Inside a link's swivel, two bearings sit at the end of a steel sleeve. They need a removable retainer that also keeps the grease in.

Datum: the outer ring's exposed face; positive runs outward.
- The outer ring is 35 mm outside, and its face starts at 29.2 mm diameter.
- The sleeve ends at -1 mm. It has an M45 x 1.5 outside thread, 11 mm long, then a relief groove 3 mm long and 42.6 mm in diameter, and is 47 mm in diameter from -15 mm back.
- A 22 mm spindle turns through the middle and steps up to 38 mm at +7 mm.
- A 22 x 30 x 4 shaft seal runs on the 22 mm diameter.
- Pull in the link, up to 5 kN, lands on this part.
- It must come off with a common hand tool.
- Yearly need: 40.

The sleeve's thread fixes the principle: a screwed ring with an inward lip. It is turned in S355. Thread, lip and seal seat are cut in one chucking, so the lip presses squarely and the seal sits true to the thread.

The lip is 6 mm thick, which leaves 1 mm to the spindle's step. It touches the outer ring between 31 and 35 mm diameter, about 207 mm², so 5 kN gives 24 MPa. The seal sits in a 30 mm pocket within the lip, and the 24 mm nose bore clears the spindle by 1 mm all round.

The 13 mm skirt reaches 12 mm back over the sleeve. A 3 mm relief behind the lip lets the thread run out before the lip meets the bearing. Since the ring stands 1 mm proud of the sleeve, the lip clamps the ring first.

The outside is 54 mm, with six square slots for a hook spanner, 6 mm wide and 2 mm deep. They leave 2.3 mm of wall over the relief. Round flutes, 8 mm in diameter and 1.5 mm deep, would leave nearly 3 mm, but a spanner's 5 mm square nose enters those only about 0.6 mm before it meets their sloping sides, and it slips out under load.

The model, in FreeCAD:

```python
"""Link collar. Z starts at the nose and runs inward, toward the sleeve; the outer ring's face, the brief's datum, lies at z = 6."""

import FreeCAD as App
import Part
from FreeCAD import Vector

LEAD_IN = 0.5
COLLAR_D = 54
COLLAR_L = 19
COLLAR_LIP = 6
COLLAR_BORE = 24
COLLAR_THREAD = 45
SEAL_D = 30
SEAL_Z = 1.5
THREAD_RELIEF_L = 3
COLLAR_RELIEF_D = 45.4
COLLAR_SLOT_W, COLLAR_SLOT_DEPTH, COLLAR_SLOTS = 6, 2, 6  # square, for the 5 mm nose of a hook spanner


def seat_bore(d, mouth, floor):
    return [(d / 2 + LEAD_IN, mouth), (d / 2, mouth - LEAD_IN), (d / 2, floor)]


def collar_inside(d):
    return [(d / 2, COLLAR_L), (d / 2, COLLAR_LIP), *seat_bore(SEAL_D, COLLAR_LIP, SEAL_Z), (COLLAR_BORE / 2, SEAL_Z), (COLLAR_BORE / 2, 0)]


COLLAR_NOSE = [(COLLAR_D / 2 - 2, 0), (COLLAR_D / 2, 2)]
COLLAR_OUTSIDE = [(COLLAR_D / 2, COLLAR_L - 1), (COLLAR_D / 2 - 1, COLLAR_L)]


def half_section(corners):
    """(radius, z) corners, to revolve about Z."""
    points = [Vector(0, r, z) for r, z in corners]
    return Part.Face(Part.makePolygon(points + points[:1]))


collar = half_section(COLLAR_NOSE + COLLAR_OUTSIDE + collar_inside(COLLAR_THREAD)).revolve(Vector(0, 0, 0), Vector(0, 0, 1), 360)
collar = collar.cut(Part.makeCylinder(COLLAR_RELIEF_D / 2, THREAD_RELIEF_L, Vector(0, 0, COLLAR_LIP)))

slot = Part.makeBox(
    2 * COLLAR_SLOT_DEPTH, COLLAR_SLOT_W, 2 * COLLAR_L,
    Vector(COLLAR_D / 2 - COLLAR_SLOT_DEPTH, -COLLAR_SLOT_W / 2, -COLLAR_L),
)
slots = [slot.rotated(Vector(0, 0, 0), Vector(0, 0, 1), i * 360 / COLLAR_SLOTS) for i in range(COLLAR_SLOTS)]
collar = collar.cut(slots).removeSplitter()

result = collar
Part.show(result)
```
